- Carries the air cylinder of a small press on two uprights.
- All positions from the ram axis, y away from the uprights.
- Cylinder on top, ISO 15552 bore 40: pilot 35 mm, four M6 screws from below on a 38 mm square. It pulls upward with 633 N.
- Uprights below, 12 mm thick, reaching from y −108 to −28, centred at x −38 and 69: M6 threads at y −98 and −38, and 5 mm dowels at y −53 standing 7 mm proud.
- A flanged ball bush, 15 mm, sits at (−44, 22) from above, with M3 screws 12 mm either side along y. It guides a rod parallel to the ram.
- A small valve hangs underneath on two M4 screws at (35, −84) and (53, −74), and needs some shift along y.
- Yearly need: 30.

The ram hangs 38 mm ahead of the front screws, so the plate bends there with 633 × 38 = 24 N m. At 12 mm thick and 140 mm wide, less two screw holes, that is about 8 MPa in S235.

The plate is 140 x 150 mm, which takes in both uprights, the cylinder and the bush. It is milled from plate, because pilot bore and bush hole must stand parallel and at their right distance, or the guide rod binds. The pilot bore is 35.1 mm with a chamfer, the bush hole is reamed to 15 mm.

The cylinder's holes and the uprights' are 6.6 mm. The dowel holes are blind, 8 mm deep from below, so the top stays closed. The valve hangs in two slots of 14 x 5 mm, which give the shift along y. The plate is painted, with its holes and the seats of cylinder, bush and uprights masked.

CAD program (FreeCAD, mm):

```python
"""Top plate. z = 0 is its upper face. x and y count from a corner of the machine's base: the ram axis, over the third station of a turntable, stands at (271, 188)."""

import math
import FreeCAD as App
import Part
from FreeCAD import Vector

UP = Vector(0, 0, 1)
DOWN = Vector(0, 0, -1)
CLEARANCE = {3: 3.4, 4: 4.5, 5: 5.5, 6: 6.6, 10: 11, 12: 13.5}
REAM_STOCK = 0.2


class Holes:
    """A row of a hole table. The holes start at `level`, go along `way`, and `at` holds their other two coordinates."""

    def __init__(self, kind, d, at, level, depth, way=DOWN, blind=False, sink=0):
        self.kind = kind  # drill, ream, tap, or bore (flat-bottomed or large)
        self.d = d
        self.at = at
        self.level = level
        self.depth = depth
        self.way = way
        self.blind = blind
        self.sink = sink  # diameter of a 90 degree countersink

    def mouths(self):
        return [Vector(x, y, self.level) for x, y in self.at]

    def drill_d(self):
        return round(self.d - REAM_STOCK, 1) if self.kind == "ream" else self.d

    def drill_depth(self):
        return self.depth + (1 if self.blind and self.kind == "ream" else 0)


def grid(xs, ys):
    return [(x, y) for y in ys for x in xs]


def square(half):
    return grid((-half, half), (-half, half))


def shifted(points, by):
    return [(x + by[0], y + by[1]) for x, y in points]


def turned_by(point, angle):
    c, s = math.cos(math.radians(angle)), math.sin(math.radians(angle))
    return round(point[0] * c - point[1] * s, 4), round(point[0] * s + point[1] * c, 4)


DIAL_AT = (259, 250)
STATIONS = (0, 90, 180, 270)  # loading, loading, riveting, unloading
RIVET = (-12, 62)  # where the rivet lies at the first station
RAM_AT = shifted([turned_by(RIVET, STATIONS[2])], DIAL_AT)[0]
FRAME_AT = (286.5, 120)
FRAME_T = 12
UPRIGHT_PITCH = 107
UPRIGHT_XS = (FRAME_AT[0] - UPRIGHT_PITCH / 2, FRAME_AT[0] + UPRIGHT_PITCH / 2)
HEAD_PITCH = 60
HEAD_SCREWS = grid(UPRIGHT_XS, (FRAME_AT[1] - HEAD_PITCH / 2, FRAME_AT[1] + HEAD_PITCH / 2))
HEAD_DOWEL = 15  # ahead of the upright's middle
HEAD_DOWELS = grid(UPRIGHT_XS, (FRAME_AT[1] + HEAD_DOWEL,))
TOP_W, TOP_Y = 140, (78, 228)
BOLT_SQUARE = 38
PILOT_D = 35
GUIDE_AT = (227, 210)
BUSH_D = 15
BUSH_PITCH = 24
BUSH_SCREWS = shifted(grid((0,), (-BUSH_PITCH / 2, BUSH_PITCH / 2)), GUIDE_AT)
JET_VALVE_AT = (315, 109)
JET_VALVE_SCREWS, JET_SLOT = shifted([(-9, -5), (9, 5)], JET_VALVE_AT), (14, 5)


def drill(shape, table):
    """Cuts a hole table. Threads stand at their major diameter; blind holes end in the drill's point."""
    point = 140
    for row in table:
        r, core, deep = row.d / 2, row.drill_d() / 2, row.drill_depth()
        mouth = row.sink / 2 - r if row.sink else 0.3 * (row.kind == "ream")
        for place in row.mouths():
            cutters = [Part.makeCylinder(r, row.depth, place, row.way)]
            if mouth:
                cutters.append(Part.makeCone(r + mouth, r, mouth, place, row.way))
            if row.blind and row.kind != "bore":
                tip = core / math.tan(math.radians(point / 2))
                cutters.append(Part.makeCylinder(core, deep, place, row.way))
                cutters.append(Part.makeCone(core, 0, tip, place + row.way * deep, row.way))
            for cutter in cutters:
                shape = shape.cut(cutter)
    return shape


TOP_HOLES = [
    Holes("bore", PILOT_D + 0.1, [RAM_AT], 0, FRAME_T, sink=PILOT_D + 1.1),  # ISO 15552 pilot
    Holes("ream", BUSH_D, [GUIDE_AT], 0, FRAME_T),
    Holes("drill", CLEARANCE[6], HEAD_SCREWS + shifted(square(BOLT_SQUARE / 2), RAM_AT), 0, FRAME_T),
    Holes("tap", 3, BUSH_SCREWS, 0, FRAME_T),
    Holes("ream", 5, HEAD_DOWELS, -FRAME_T, 8, UP, blind=True),
]
JET_SLOTS = shifted(JET_VALVE_SCREWS, (0, -4))


def top_outline():
    x0, x1 = FRAME_AT[0] - TOP_W / 2, FRAME_AT[0] + TOP_W / 2
    y0, y1 = TOP_Y
    c = 1.5
    points = [
        (x0 + c, y0), (x1 - c, y0), (x1, y0 + c), (x1, y1 - c),
        (x1 - c, y1), (x0 + c, y1), (x0, y1 - c), (x0, y0 + c),
    ]
    points.append(points[0])
    return Part.Face(Part.makePolygon([Vector(x, y, -FRAME_T) for x, y in points]))


def jet_slot(x, y):
    length, width = JET_SLOT
    r, half = width / 2, (length - width) / 2
    z = -FRAME_T
    right_low, right_high = Vector(x + r, y - half, z), Vector(x + r, y + half, z)
    left_low, left_high = Vector(x - r, y - half, z), Vector(x - r, y + half, z)
    edges = [
        Part.LineSegment(right_low, right_high).toShape(),
        Part.Arc(right_high, Vector(x, y + length / 2, z), left_high).toShape(),
        Part.LineSegment(left_high, left_low).toShape(),
        Part.Arc(left_low, Vector(x, y - length / 2, z), right_low).toShape(),
    ]
    return Part.Face(Part.Wire(edges))


plate = top_outline().extrude(UP * FRAME_T)
for x, y in JET_SLOTS:
    plate = plate.cut(jet_slot(x, y).extrude(UP * FRAME_T))
plate = drill(plate, TOP_HOLES)

result = plate.removeSplitter()
Part.show(result)
```
